Round the spinning head of a laser scanner, 58 mm in diameter, with its laser 11 mm to one side of the axis and its 6.5 mm lens 10 mm to the other, goes a fixed cover that carries a separate cap and leaves the beam free between heights 82 and 89 (datum: the head's axis, and the floor). It passes through a hole of radius 38.3 in a glass plate whose underside is at height 76.1, stands on four bosses at x and y ±37 with tops at 70.7 for 2.2 mm screws, fits a square room 88 wide, and takes the cap on three 2.2 mm screws from below at radius 32.8, one of them straight ahead; a belt pulley of radius 4.5 turns 46 behind the axis and reaches height 73.3. When the 3 kg robot is laid on its back it may rest on the cap with 30 N, and 60,000 covers are needed a year.

Two demands pull against each other here: the posts must carry the robot's weight, yet each one blinds the scanner. Each of the three posts of 5 mm stops the laser for about 9° of a turn, and at another point of the turn covers part or most of the lens for about 21°. So the scanner sees badly or not at all for some 30° a post, 90° in all. If one takes all 30 N, its hollow top of 12.5 mm² sees 2.4 MPa, which ABS bears easily. Its footing works harder: the post stands 2.6 mm inside the ring's wall on a lip 1.5 mm thick, and 78 N mm on some 10 mm of that lip bends it with about 21 MPa, half of what ABS yields at.

The cover is one injection moulding. A ring of radius 37.5 leaves 0.8 mm to the glass. Its top turns inwards to radius 30, 1 mm clear of the head, and so gives the posts a footing. Flats under the posts seat the heads of the cap's screws.

Below the glass, a flange 87.2 square and 1.7 thick reaches the four bosses. Its screw heads sit in cups, so they stay almost 2 mm under the glass. A notch 16 wide at the rear clears the pulley. The gate is on the flange's edge, where nobody sees it.

The model, in CadQuery:

```python
"""Turret cover."""

from math import radians, tan
import cadquery as cq

SIDES = (1, -1)  # left, right
WALL = 2
DRAFT = 1
DEEP_DRAFT = 0.6
COVE = WALL / 2  # the radius of inside corners
CLEAR = {1.8: 2, 2.2: 2.5, 2.9: 3.3}
TURRET_R = 37.5
SLOT_Z = (82, 89)
TURRET_POST_R, TURRET_POSTS = 32.8, 3
TRAY_X = 44
TURRET_SCREWS, TURRET_FLANGE = [(s * 37, t * 37) for s in SIDES for t in SIDES], (72.4, 74.1)
TURRET_CUP_Z = 70.7  # the screws are sunk in cups, well clear of the glass

FLANGE_T = TURRET_FLANGE[1] - TURRET_FLANGE[0]
CEILING_Z = SLOT_Z[0] - 1.5


def post(d, z, draft=DRAFT):
    """A drafted round post, or a cored hole, of diameter d at z[0]."""
    height = abs(z[1] - z[0])
    return cq.Solid.makeCone(
        d / 2,
        d / 2 - height * tan(radians(draft)),
        height,
        cq.Vector(0, 0, z[0]),
        cq.Vector(0, 0, z[1] - z[0]),
    )


def turned(profile):
    """A profile (r, z) revolved about Z."""
    return cq.Workplane("XZ").polyline(profile).close().revolve(360, (0, 0), (0, 1))


def at_posts(shape):
    return (
        cq.Workplane("XY")
        .polarArray(TURRET_POST_R, -90, 360, TURRET_POSTS)
        .eachpoint(lambda loc: shape.moved(loc))
    )


def at_screws(shape):
    return cq.Workplane("XY").pushPoints(TURRET_SCREWS).eachpoint(lambda loc: shape.moved(loc))


turret_room = turned(
    [(0, TURRET_FLANGE[0]), (TURRET_R - 1.9, TURRET_FLANGE[0]), (TURRET_R - 2.1, CEILING_Z), (0, CEILING_Z)]
)

notch = (
    cq.Workplane("XY", origin=(0, TURRET_R + 1.5, TURRET_FLANGE[0]))
    .box(16, 20, FLANGE_T, centered=(True, False, False))
    .edges("|Z and <Y")
    .fillet(2)
)

ring = (
    turned([(30, TURRET_FLANGE[1]), (TURRET_R, TURRET_FLANGE[1]), (TURRET_R - 0.2, SLOT_Z[0]), (30, SLOT_Z[0])])
    .faces(">Z")
    .edges(cq.selectors.RadiusNthSelector(1))
    .fillet(0.8)
)

cover = (
    cq.Workplane("XY", origin=(0, 0, TURRET_FLANGE[0]))
    .box(2 * (TRAY_X - 0.4), 2 * (TRAY_X - 0.4), FLANGE_T, centered=(True, True, False))
    .edges("|Z")
    .fillet(6)
    .cut(notch)
    .union(ring)
    .cut(turret_room)
)

# the coves around the foot of the ring and under its ceiling
cover = (
    cover.edges("%CIRCLE")
    .filter(lambda e: min(abs(e.radius() - TURRET_R), abs(e.radius() - (TURRET_R - 2.1))) < 0.001)
    .fillet(COVE)
)

cover = (
    cover.union(at_posts(post(5, SLOT_Z)))
    .cut(at_posts(post(4.6, (CEILING_Z, TURRET_FLANGE[0]), -DRAFT)))  # a flat for the screw's head
    .cut(at_posts(post(CLEAR[2.2] + 0.1, (SLOT_Z[1], CEILING_Z), DEEP_DRAFT)))
    .union(at_screws(post(7.8, (TURRET_FLANGE[0], TURRET_CUP_Z))))
)

result = (
    cover.copyWorkplane(cq.Workplane("XY", origin=(0, 0, TURRET_FLANGE[1])))
    .pushPoints(TURRET_SCREWS)
    .cboreHole(CLEAR[2.2], 4.8, FLANGE_T)
)
```
